At the mouth of a telescopic boom's middle stage, the flanges need help: the next stage levers on them through a bronze shoe with about 90 kN. This part reinforces the top flange, and the same part the bottom one.

Take x = 0 at the mouth, negative back along the boom. The flange is 170 mm wide and 15 mm thick. Beside the box, two 10 mm side plates stand against the webs and bring the width to 190 mm; your part closes over their edges. The shoe inside is held by two M10 bolts from outside, at x = −55, y = ±30. Under the bottom one, two lugs are welded with their roots from x = −193 to −77. A cylinder pushes on them with 106 kN or pulls with 54, 95 mm below.

Wet, gritty surroundings. Twelve a year.

A flat plate welded on the flange answers both jobs. It is 10 mm S355, laser-cut, and makes 25 mm of steel with the flange where the shoe presses.

The width is 190 mm, so it covers the edges of both side plates. Welded to them, it closes a collar round the box, and the shoe's load can pass into the sides as well as through the flange.

The lugs decide the length. Their roots end at x = −193, and the plate runs to −200, so their whole foot stands on it.

Two 11 mm holes at x = −55, y = ±30 pass the shoe's M10 bolts. They lie 22 mm ahead of the lugs, so the bolt heads and a socket stay clear. The holes are plain because the thread is in the shoe. Top and bottom are one piece, so there is one cutting program and no way to mix them up.

The model, in build123d:

```python
"""Middle collar cap."""

import math
from collections import namedtuple
from build123d import *

Girder = namedtuple("Girder", "w h wall flange")  # box welded from two webs between two flanges
CLEARANCE = {4: 4.5, 6: 6.6, 8: 9, 10: 11, 12: 13.5, 16: 17.5, 20: 22}  # ISO 273, medium
MIDDLE = Girder(170, 220, 10, 15)
INNER = Girder(120, 160, 10, 20)
COLLAR_WALL, COLLAR_LENGTH = 10, 200  # four plates round a mouth
PAD_FROM_END = 55
PAD_BOLT = 10
SHOE_BOLT_INSET = 30


def outline(rounds):
    """A face whose edge runs counter-clockwise round corners (x, y) and circles (x, y, r); a negative r is a hollow."""
    rounds = [(Vector(c[0], c[1]), c[2] if len(c) > 2 else 0) for c in rounds]
    runs = []
    for (a, ra), (b, rb) in zip(rounds, rounds[1:] + rounds[:1]):
        way = (b - a).normalized().rotate(Axis.Z, math.degrees(math.asin((ra - rb) / (b - a).length)))
        out = Vector(way.Y, -way.X)
        runs.append((a + out * ra, b + out * rb, way))
    with BuildSketch() as sketch:
        with BuildLine():
            for (start, end, way), (following, _, _) in zip(runs, runs[1:] + runs[:1]):
                Line(start, end)
                if (following - end).length > 1e-6:
                    TangentArc(end, following, tangent=way)
        make_face()
    return sketch.sketch


def rectangle(x0, x1, y0, y1, r=0):
    return outline([(x0 + r, y0 + r, r), (x1 - r, y0 + r, r), (x1 - r, y1 - r, r), (x0 + r, y1 - r, r)])


def discs(points, d, plane=Plane.XY):
    with BuildSketch(plane) as sketch:
        with Locations(*points):
            Circle(d / 2)
    return sketch.sketch


def holes(points, d, plane=Plane.XY, reach=1500):
    """Holes right through the piece that is being built."""
    extrude(discs(points, d, plane), reach, both=True, mode=Mode.SUBTRACT)


def shoe_bolts(stage, x=0):
    return [(x, side * (stage.w / 2 - SHOE_BOLT_INSET)) for side in (-1, 1)]


def strip(x0, x1, width, t, *drilled):
    """A girder's web or flange, or a plate that doubles it. drilled: (points, diameter)."""
    with BuildPart() as part:
        extrude(rectangle(x0, x1, -width / 2, width / 2), t / 2, both=True)
        for points, d in drilled:
            holes(points, d)
    return part.part


def mouth_bolts(stage, mouth):
    return shoe_bolts(stage, mouth - PAD_FROM_END), CLEARANCE[PAD_BOLT]


result = strip(-COLLAR_LENGTH, 0, MIDDLE.w + 2 * COLLAR_WALL, COLLAR_WALL, mouth_bolts(INNER, 0))
```
